End play of a geared shaft is set by a ring between a bearing and its housing. Please design that ring.

The bearing is 40 × 52 × 7 mm and slides in a 52.02 mm bore. Behind it the housing has a shoulder with a 49 mm opening. With parts at nominal size, 0.6 mm lies between shoulder and bearing, and 0.1 mm of play must remain. Real housings vary, so the fitter must be able to choose.

The ring may touch only the standing outer ring, whose face runs inward to about 49.6 mm. The turning inner ring reaches out to about 43.8 mm. The ring sits in grease and is held by its neighbours. Two per carriage, 240 a year, plus the spare thicknesses.

With 0.6 mm of space and 0.1 mm of play, the nominal thickness is 0.5 mm. The fitter picks from a set of 0.3 to 0.8 mm, all cut to the same outline.

The outside is 51.7 mm, which drops into the 52.02 mm bore with 0.16 mm all round. The inside is 48 mm. That spans the shoulder and the outer ring's face, yet stays 2 mm clear of the turning inner ring. Standard shim rings are wider and could touch both rings, so this one is made.

It is laser-cut from stainless 304 shim sheet and tumbled, because a burr would count as thickness.

The model, in build123d:

```python
"""Input bearing shim."""

from build123d import *

SHIM = 0.5  # nominal thickness; picked from 0.3 to 0.8 to set the end play
INPUT_BEARING_SHIM = (48, 51.7)


def outline(points, plane=Plane.XY):
    """A closed outline. A third number at a corner is its chamfer or, if negative, its radius."""
    with BuildSketch(plane) as sketch:
        with BuildLine():
            Polyline(*[p[:2] for p in points], close=True)
        make_face()
        for u, v, size in (p for p in points if len(p) == 3):
            corner = sketch.vertices().sort_by_distance((u, v, 0))[0]
            chamfer(corner, size) if size > 0 else fillet(corner, -size)
    return sketch.sketch


def section(points):
    """Half the section of a turned piece, from (radius, z)."""
    return outline(points, Plane.XZ)


def band(inner_d, outer_d, z0, z1):
    """The section of a plain ring or groove."""
    return section([(inner_d / 2, z0), (outer_d / 2, z0), (outer_d / 2, z1), (inner_d / 2, z1)])


with BuildPart() as shim:
    revolve(band(*INPUT_BEARING_SHIM, 0, SHIM), Axis.Z)

result = shim.part
```
